Design the tubular body of a fanless servo motor, 140.3 mm between its end shields; 10,000 are needed a year. Measured from the front joint face, it holds a steel stator 90.10 to 90.14 mm across from 24.1 to 100.3 mm, whose windings ahead of it are 86 mm across. A 4.1 mm wide notch runs along the stator on its -x side, its floor 43 mm from the axis.

Each shield enters with a 90.96 mm spigot, 5 mm long, sealed by an O-ring. M4 screws hold the front one at (±45, ±26.5) and (±26.5, ±45), and the rear one at (±45, 26.5) and (±26.5, -45). Four mounting bolts with 13 mm heads sit behind the front shield on a 115 mm circle, at 45° to the axes. The body must pass 19.8 N m from the stator, carry off about 160 W in 40 °C air, keep its grip at 105 °C and stay within 110 mm square.

A constant outline with bolt channels suits an extrusion: 6063-T6, sawn, bored from both ends and painted. It conducts heat well and needs no draft. Its skin alone doesn't shed the 160 W, though: 0.055 m² at 15 W/m²K and 65 K above the air gives about 54 W. The rest leaves through the end shields, most of it through the front one, so the motor's rating is set for bolting to a painted aluminium plate 400 mm square and 20 mm thick, or to a machine frame that cools as well. The plate's 0.34 m² sheds about 100 W at 10 W/m²K and 30 K above the air, which leaves 35 K to drive the heat through the body, the front shield and their joints. The motor's data sheet has to name this plate, and on a poorer mounting the motor must be rated lower.

The outline is a 96 mm barrel with flats 98.3 mm apart, which leaves 3 mm of wall at the thinnest place over the stator. The flats' ends give metal for the M4 threads, tapped 10 mm deep. Between them the four corner channels leave about 2.5 mm round each bolt head.

The stator's seat is 90 mm, giving at least 0.10 mm of shrink. About 0.01 mm of that remains at 105 °C, so two reamed 3.98 mm holes in one side take dowels that reach into the notch. An 87 mm bore in front clears the windings and leaves a 1.5 mm shoulder that sets the stator's place. Both mouths are bored to 91 mm H6 and chamfered so that the O-rings slide in.

The model, in CadQuery:

```python
"""Housing. z runs back from the front joint face, with y up.

Stations (JOINT_AT, STACK_AT, STATOR_PINS_AT) count from the motor's mounting face, which lies EAR_THICK ahead of that joint face.
"""

import math
import cadquery as cq

SQUARE = 98.3
HALF = SQUARE / 2
STOCK = 0.5  # by which the mouths are bored deeper than the spigots reach
LEAD_IN = 0.5
TIE_OUT, TIE_ALONG = 45, 26.5  # the M4 screws that hold both end shields on the housing
TIE_SCREW = 4
TIE_TAP_DEPTH, TIE_DRILL_DEPTH = 10, 12
SPIGOT_BORE = 91
SPIGOT_LENGTH = 5
PIN_LENGTH = 6
PIN_HOLE = 3.98
EAR_THICK = 10.2
JOINT_AT = 150.5  # station of the seam between housing and rear housing
HOUSING_LENGTH = JOINT_AT - EAR_THICK
BARREL_D, TOP_HALF, TOP_RADIUS, SIDE_HALF, SIDE_RADIUS, CHANNEL_RADIUS = 96, 31, 4.5, 31.6, 1, 5
GROOVE_FROM, GROOVE_TO, GROOVE_IN_ANGLE, GROOVE_OUT_ANGLE, GROOVE_RADIUS = 11.7, 23, 45, 20, 0.6
FRONT_BORE = 87  # round the front end turns
STATOR_PINS_AT = (55, 100)  # under the nameplate
STACK_AT = 34.3
STATOR_D = 90


def turned(corners):
    """A solid of revolution about z, from (radius, z) corners."""
    return cq.Workplane("XZ").polyline(corners).close().revolve(360, (0, 0, 0), (0, 1, 0))


def tapped_hole(d, pitch, tapped, drilled):
    """A blind tapped hole that runs from z = 0 toward -z."""
    core = (d - pitch) / 2
    return turned([(0, 0), (d / 2, 0), (d / 2, -tapped), (core, -tapped), (core, -drilled), (0, -drilled - core * math.tan(math.radians(20)))])


def facing_front(z):
    """A plane whose holes run toward +z."""
    return cq.Plane(origin=(0, 0, z), xDir=(-1, 0, 0), normal=(0, 0, -1))


FRONT_TIES = [(sx * x, sy * y) for x, y in ((TIE_OUT, TIE_ALONG), (TIE_ALONG, TIE_OUT)) for sx in (1, -1) for sy in (1, -1)]
REAR_TIES = [(TIE_OUT, TIE_ALONG), (-TIE_OUT, TIE_ALONG), (-TIE_ALONG, -TIE_OUT), (TIE_ALONG, -TIE_OUT)]


def rounded_bar(width, height, radius):
    return cq.Workplane("XY").rect(width, height).extrude(HOUSING_LENGTH).edges("|Z").fillet(radius)


def housing_body():
    reach = 12
    barrel = cq.Workplane("XY").circle(BARREL_D / 2).extrude(HOUSING_LENGTH)
    body = (
        barrel
        .union(rounded_bar(2 * TOP_HALF, SQUARE, TOP_RADIUS))
        .union(rounded_bar(SQUARE, 2 * SIDE_HALF, SIDE_RADIUS))
        .edges("|Z")
        .filter(lambda e: abs(math.hypot(e.Center().x, e.Center().y) - BARREL_D / 2) < 0.01)
        .fillet(CHANNEL_RADIUS)
    )
    groove = [(HALF, GROOVE_FROM), (HALF, GROOVE_TO), (HALF - reach, GROOVE_TO - reach * math.tan(math.radians(GROOVE_OUT_ANGLE))),
              (HALF - reach / 2, GROOVE_FROM + reach / 2 * math.tan(math.radians(GROOVE_IN_ANGLE)))]
    for sx, sy in ((1, 1), (1, -1), (-1, 1), (-1, -1)):
        cutter = cq.Workplane("XY").polyline([(sx * x, sy * y) for x, y in groove]).close().extrude(HOUSING_LENGTH)
        body = body.cut(cutter.cut(barrel))  # the barrel is the floor of the grooves
    return (
        body.edges("|Z")
        .filter(lambda e: GROOVE_FROM - 0.1 < abs(e.Center().y) < GROOVE_TO + 0.1)
        .fillet(GROOVE_RADIUS)
    )


STATOR_SHOULDER = STACK_AT - EAR_THICK
SPIGOT_MOUTH = [(SPIGOT_BORE / 2 + LEAD_IN, 0), (SPIGOT_BORE / 2, 1.2), (SPIGOT_BORE / 2, SPIGOT_LENGTH + STOCK)]
HOUSING_FRONT_BORE = [*SPIGOT_MOUTH, (FRONT_BORE / 2, SPIGOT_LENGTH + STOCK)]
HOUSING_REAR_BORE = [*[(r, HOUSING_LENGTH - z) for r, z in SPIGOT_MOUTH],
                     (STATOR_D / 2, HOUSING_LENGTH - SPIGOT_LENGTH - STOCK - 1.5), (STATOR_D / 2, STATOR_SHOULDER), (FRONT_BORE / 2, STATOR_SHOULDER)]

hole = tapped_hole(TIE_SCREW, 0.7, TIE_TAP_DEPTH, TIE_DRILL_DEPTH).val()
front_holes = cq.Workplane(facing_front(0)).pushPoints(FRONT_TIES).eachpoint(lambda loc: hole.moved(loc), True)
rear_holes = (
    cq.Workplane("XY", origin=(0, 0, HOUSING_LENGTH))
    .pushPoints(REAR_TIES)
    .eachpoint(lambda loc: hole.moved(loc), True)
)
pin_holes = (
    cq.Workplane("YZ", origin=(-HALF, 0, 0))
    .pushPoints([(0, station - EAR_THICK) for station in STATOR_PINS_AT])
    .circle(PIN_HOLE / 2)
    .extrude(PIN_LENGTH)
)

result = (
    housing_body()
    .cut(turned([(0, 0), *HOUSING_FRONT_BORE, *reversed(HOUSING_REAR_BORE), (0, HOUSING_LENGTH)]))
    .cut(front_holes)
    .cut(rear_holes)
    .cut(pin_holes)
)
```
